Body of a camera head's fixed pan gearbox, indoors, 600 a year. Origin: pan axis at the underside; x rearward, y left, mm.

- Bearings on the axis, 270 N each: 16 x 5, flange 18 seated at z 47.5; 13 x 4, flange 15 seated at z 2.6 from below.
- Foil disc 19 x 0.1 on the axis seals the underside, sunk clear of the bracket.
- Wheel 36 x 5 at z 24.5, entering from the left.
- Motor on rear face x 21.6, centred y -22.75, z 24.5: pilot 22 x 2, M3 threads on a 31 square, worm 12 across. It slides 0.4 each way along y and is tightened with the wheel in.
- Head turns above z 46.8, recessed 18.8 across.
- Stop dog: R17.5, 4 wide, 24° between the centres of its round ends, underside z 44, sliding 26.5° each way about the rear.
- Cover at y 22.9: M3, x ±18.7, z 2.9 and 42.6.
- Sensor at y 13.8: M2, x ±4.5, z 42.2; wires leave rearward.
- Socket box, rear: M2.5, y 3.6, z 5.9 and 39.6.
- Bracket screws 1/4-20, y 13.9 and -24.2: front z 7; underside x 0.

The wheel enters from the left, so one deep pocket opens on that side and a sheet can close it. I mill the body from 6061-T6 bar: seats, slot and threads lie on five faces, and 600 a year doesn't repay a casting tool. It is anodised black with seats and threads masked.

The pocket's 6.2 mm corners suit a 12 mm cutter. A slot 37.6 mm wide lets the 36 mm wheel slide in.

The motor's pilot runs in a slot 22.05 mm wide and 0.8 mm longer, so it moves only toward the wheel or away. Its screws sit behind a 4 mm wall, and 6.35 mm holes from the front admit the key.

The upper key holes reach z 43.2. A 2 mm boss lifts the upper bearing seat's lower end to z 43.5; without it one of them would cut into the seat.

The floor is 11 mm thick, so the bracket threads, drilled 9 mm deep from below, end blind and keep the grease in.

CAD program (CadQuery, mm):

```python
"""Pan housing."""

import math
import cadquery as cq

BREAK = 0.3  # broken edges and lead-ins
PITCH = {2: 0.4, 2.5: 0.45, 3: 0.5, 4: 0.7, 5: 0.8, 6.35: 1.27}  # the small screws are metric, and all are set with medium threadlocker
CORE = {2: 1.6, 2.5: 2.05, 3: 2.5, 4: 3.3, 5: 4.2, 6.35: 5.1}  # tap drills
UNC = 6.35  # 1/4-20 UNC, the camera and tripod thread
MODULE = 0.5
TEETH = 70
WORM_PITCH_D = 10.5
WHEEL_PITCH_D = MODULE * TEETH
CENTRES = (WHEEL_PITCH_D + WORM_PITCH_D) / 2
TAPE_RECESS_D = 20
TAPE_RECESS = 0.2
SEAT_FIT = 0.01  # M7: at its tightest it takes 0.011 of the balls' play, which is 0.013 to 0.02 (MC5)
MAIN_D = 16
MAIN_WIDTH = 5
MAIN_FLANGE = 1.1
FOOT_D = 13
FOOT_FLANGE = 1
FOOT_Z, FOOT_RECESS_D = 1.6, 15.5
BOSS_D, BOSS = 18.4, 2  # lifts a main bearing out of the key's way to the motor screws
MAIN_SEAT = MAIN_WIDTH - MAIN_FLANGE + 0.1
PASSAGE_D, SMALL_SEAT = MAIN_D - 0.3, 2.9  # drilled from the main seat to the small one; the key's ways cross this alone
DEPTH = 43.2
REAR = DEPTH / 2
POCKET_X, POCKET_SIDE, POCKET_R = 16.5, 15.6, 6.2  # from the wheel's centre to the walls
WHEEL_SLOT_X, WHEEL_SLOT_WIDTH, WHEEL_SLOT_PAST = 18.8, 16, 10.2  # the wheel slides in along it
ACCESS_D, MOTOR_WALL = 6.35, 4  # the key's way to the motor screws
MOTOR_SLIDE = 0.4  # each way, toward the wheel and from it, to set the backlash
MOTOR_HOLE_D = 3 + 2 * MOTOR_SLIDE
PILOT_SLOT_WIDTH, PILOT_RECESS, WORM_HOLE_D = 22.05, 2.3, 13.5  # the slot guides the motor's pilot, and keeps the worm in the throat
PILOT_SLOT_LENGTH = PILOT_SLOT_WIDTH + 2 * MOTOR_SLIDE
WIRE_HOLE_D = 6
COVER_SCREW_INSET = 2.9
DRILL_PAST = 1
PAN_HEIGHT, PAN_RIGHT, PAN_LEFT = 45.5, -44.4, 22.9
PAN_WORM_Z = 24.5
PAN_FLOOR, PAN_END_WALL = 11, 6.4  # the mounting threads end blind in the floor
MOUNT_PITCH, MOUNT_LEFT, MOUNT_Z, MOUNT_THREAD = 38.1, 13.9, 7, 7  # two 1/4-20 UNC holes in the front
MOUNT_YS = (MOUNT_LEFT, MOUNT_LEFT - MOUNT_PITCH)  # the same pair underneath
PAN_COVER_THREAD = 5.3
PAN_COVER_SCREWS = [(s * (REAR - COVER_SCREW_INSET), z) for s in (-1, 1) for z in (COVER_SCREW_INSET, PAN_HEIGHT - COVER_SCREW_INSET)]
PAN_WIRE_Y, PAN_WIRE_Z = 10, 34
PAN_PASSAGE = PAN_HEIGHT + BOSS - FOOT_Z - FOOT_FLANGE - SMALL_SEAT
STOP_R = 17.5
DOG_SLOT, DOG_SLOT_WIDTH, DOG_SLOT_ARC = 1.5, 4.3, 76
TILT_HEIGHT = 58
TILT_AXIS = 44.2
MOTOR_PITCH = 31
MOTOR_SCREWS = [(a * MOTOR_PITCH / 2, b * MOTOR_PITCH / 2) for a in (-1, 1) for b in (-1, 1)]
CARRIER_SEAT = TILT_HEIGHT - TILT_AXIS
CARRIER_SCREW_X, CARRIER_SCREW_OUT, SEAT_THREAD = 4.5, 17.7, 4.8
NICHE_X, NICHE_IN, NICHE_OUT, NICHE_R = 13.5, 9, 19.9, 2.2  # the sensor's room; its heights count from the wheel's middle
BOX_Z = PAN_HEIGHT / 2
BOX_SCREW_Y = 3.6
BOX_SCREW_Z = 16.85
BOX_THREAD = 4.8
FRONT = (-1, 0, 0)
BACK = (1, 0, 0)
LEFT = (0, 1, 0)
UP = (0, 0, 1)
DOWN = (0, 0, -1)


def facing(at, out):
    """A place on a face, with z pointing out of it."""
    return cq.Workplane(cq.Plane(origin=at, normal=out))


def bore(body, at, out, d, depth, lead_in=0):
    body = body.cut(facing(at, out).circle(d / 2).extrude(-depth))
    if lead_in:
        body = body.cut(cq.Solid.makeCone(d / 2 + lead_in, d / 2, lead_in, cq.Vector(at), cq.Vector(out) * -1))
    return body


def drilled_depth(d, thread):
    """The tap drill runs a pitch and a half past the thread."""
    return thread + math.ceil(15.1 * PITCH[d]) / 10


def tapped(body, at, out, d, thread):
    body = bore(body, at, out, d, thread)
    return bore(body, at, out, CORE[d], drilled_depth(d, thread))


def round_stop(plane, arc, width):
    """An arc with round ends, behind the pan axis."""
    a = math.radians(arc / 2)
    c, s = math.cos(a), math.sin(a)
    inner, outer = STOP_R - width / 2, STOP_R + width / 2
    tip_x, tip_y = STOP_R * c - width / 2 * s, STOP_R * s + width / 2 * c
    return (
        plane.moveTo(outer * c, -outer * s)
        .threePointArc((outer, 0), (outer * c, outer * s))
        .threePointArc((tip_x, tip_y), (inner * c, inner * s))
        .threePointArc((inner, 0), (inner * c, -inner * s))
        .threePointArc((tip_x, -tip_y), (outer * c, -outer * s))
        .close()
    )


def motor_seat(body, y, z, to_wheel):
    """Pilot slot, worm hole and screw holes in the rear wall, and the key's way to the screws from the front."""
    wall = cq.Plane(origin=(REAR, y, z), xDir=to_wheel, normal=FRONT)
    body = body.cut(cq.Workplane(wall).slot2D(PILOT_SLOT_LENGTH, PILOT_SLOT_WIDTH).extrude(PILOT_RECESS))
    body = body.cut(
        cq.Workplane(wall)
        .slot2D(PILOT_SLOT_LENGTH + 2 * BREAK, PILOT_SLOT_WIDTH + 2 * BREAK)
        .extrude(BREAK, taper=45)
    )
    body = bore(body, (REAR, y, z), BACK, WORM_HOLE_D, REAR - POCKET_X + DRILL_PAST)
    for dy, dz in MOTOR_SCREWS:
        body = bore(body, (REAR, y + dy, z + dz), BACK, MOTOR_HOLE_D, MOTOR_WALL)
        body = bore(body, (-REAR, y + dy, z + dz), FRONT, ACCESS_D, DEPTH - MOTOR_WALL, BREAK)
    return body


def main_seat(body, at, out, passage):
    """The boss and seat of a main bearing, and the passage from its top to the small seat opposite."""
    body = body.union(facing(at, out).circle(BOSS_D / 2).extrude(BOSS))
    top = cq.Vector(at) + cq.Vector(out) * BOSS
    body = bore(body, top, out, MAIN_D - SEAT_FIT, MAIN_SEAT, BREAK)
    return bore(body, top, out, PASSAGE_D, passage)


housing = (
    cq.Workplane("XY", origin=(0, PAN_RIGHT, 0))
    .box(DEPTH, PAN_LEFT - PAN_RIGHT, PAN_HEIGHT, centered=(True, False, False))
    .edges()
    .chamfer(BREAK)
)
pocket = (
    cq.Workplane("XZ", origin=(0, PAN_LEFT, PAN_FLOOR))
    .rect(2 * POCKET_X, PAN_WORM_Z + POCKET_SIDE - PAN_FLOOR, centered=(True, False))
    .extrude(PAN_LEFT - PAN_RIGHT - PAN_END_WALL)
    .edges("|Y")
    .fillet(POCKET_R)
)
wheel_slot = (
    cq.Workplane("XZ", origin=(0, PAN_LEFT, PAN_WORM_Z))
    .rect(2 * WHEEL_SLOT_X, WHEEL_SLOT_WIDTH)
    .extrude(PAN_LEFT + WHEEL_SLOT_PAST)
    .edges("|Y")
    .fillet(POCKET_R)
)
niche = (
    cq.Workplane("XZ", origin=(0, PAN_LEFT, PAN_WORM_Z + NICHE_IN))
    .rect(2 * NICHE_X, NICHE_OUT - NICHE_IN, centered=(True, False))
    .extrude(PAN_LEFT - CARRIER_SEAT)
    .edges("|Y")
    .fillet(NICHE_R)
)
housing = housing.cut(pocket).cut(wheel_slot).cut(niche)
housing = motor_seat(housing, -CENTRES, PAN_WORM_Z, LEFT)
housing = main_seat(housing, (0, 0, PAN_HEIGHT), UP, PAN_PASSAGE)
housing = bore(housing, (0, 0, 0), DOWN, TAPE_RECESS_D, TAPE_RECESS)
housing = bore(housing, (0, 0, 0), DOWN, FOOT_RECESS_D, FOOT_Z + FOOT_FLANGE)
housing = bore(housing, (0, 0, FOOT_Z + FOOT_FLANGE), DOWN, FOOT_D - SEAT_FIT, SMALL_SEAT, BREAK)  # in line with the main seat
for y in MOUNT_YS:
    housing = tapped(housing, (-REAR, y, MOUNT_Z), FRONT, UNC, MOUNT_THREAD)
    housing = tapped(housing, (0, y, 0), DOWN, UNC, MOUNT_THREAD)
for x, z in PAN_COVER_SCREWS:
    housing = tapped(housing, (x, PAN_LEFT, z), LEFT, 3, PAN_COVER_THREAD)
for side in (-1, 1):
    housing = tapped(housing, (REAR, BOX_SCREW_Y, BOX_Z + side * BOX_SCREW_Z), BACK, 2.5, BOX_THREAD)
    housing = tapped(housing, (side * CARRIER_SCREW_X, CARRIER_SEAT, PAN_WORM_Z + CARRIER_SCREW_OUT), LEFT, 2, SEAT_THREAD)
housing = bore(housing, (REAR, PAN_WIRE_Y, PAN_WIRE_Z), BACK, WIRE_HOLE_D, REAR - POCKET_X + POCKET_R, BREAK)
top_face = cq.Workplane("XY", origin=(0, 0, PAN_HEIGHT))
housing = housing.cut(round_stop(top_face, DOG_SLOT_ARC, DOG_SLOT_WIDTH).extrude(-DOG_SLOT))

result = housing
```
